Something has to hold the control unit's front glass to its aluminium mounting plate, with no clamps or screws in the glass.

The glass is 245 x 143 x 2 mm, 175 g, with 2 mm corners at the bottom and 12 mm at the top. The plate behind it has an opening of 180.5 x 115.5 mm with 1 mm corners, centred across and 72 mm above the glass's lower edge. A display stands in that opening with its face flush with the plate's front. Glass and display must stay at least 0.3 mm apart, and the glass sags up to 0.1 mm between the opening's edges when pressed.

The unit works from 15 to 40 °C, and the two materials expand differently. Nothing may cover the display. 1,000 a year.

An elastic adhesive sheet bonds and spaces in one piece. I take polyurethane, cut between its liners on a steel-rule die, which is cheap at this volume.

It is a frame: outside it follows the glass, inside the plate's opening, so nothing lies over the display. The frame is 14.3 mm wide below, 13.3 mm above and 32.3 mm at the sides, about 14,200 mm² for glass that weighs 1.7 N.

The 0.5 mm thickness sets the gap to the display and leaves 0.4 mm after that sag. It also takes up the expansion. Aluminium grows about 15 millionths per degree more than glass. Over half the width and 25 °C that is 0.05 mm, a shear of roughly 9% in the sheet.

The part in FreeCAD (millimetres):

```python
"""Bonding sheet."""

import math

import FreeCAD as App
import Part
from FreeCAD import Vector

WIDTH = 245
EDGE_R = 12
SCREEN_L = 143
BOND_T = 0.5
DISPLAY_W = 179
DISPLAY_H = 114
DISPLAY_S = 72
DISPLAY_WINDOW = (DISPLAY_W + 1.5, DISPLAY_H + 1.5)


def outline(*corners):
    """A face from square corners (x, y, radius)."""
    points = [Vector(x, y, 0) for x, y, radius in corners]
    arcs = []
    for i, (x, y, radius) in enumerate(corners):
        corner = points[i]
        back = (points[i - 1] - corner).normalize()
        ahead = (points[(i + 1) % len(points)] - corner).normalize()
        start = corner + back * radius
        middle = corner + (back + ahead) * (radius * (1 - math.sqrt(0.5)))
        end = corner + ahead * radius
        arcs.append((start, middle, end))
    edges = []
    for i, (start, middle, end) in enumerate(arcs):
        edges.append(Part.LineSegment(arcs[i - 1][2], start).toShape())
        edges.append(Part.Arc(start, middle, end).toShape())
    return Part.Face(Part.Wire(edges))


GLASS_OUTLINE = [(-WIDTH / 2, 0, 2), (WIDTH / 2, 0, 2), (WIDTH / 2, SCREEN_L, EDGE_R), (-WIDTH / 2, SCREEN_L, EDGE_R)]


def pane(thick):
    return outline(*GLASS_OUTLINE).extrude(Vector(0, 0, thick))


w, h = DISPLAY_WINDOW
window = outline(
    (-w / 2, DISPLAY_S - h / 2, 1),
    (w / 2, DISPLAY_S - h / 2, 1),
    (w / 2, DISPLAY_S + h / 2, 1),
    (-w / 2, DISPLAY_S + h / 2, 1),
).extrude(Vector(0, 0, BOND_T))

frame = pane(BOND_T).cut(window)

result = frame
Part.show(result)
```
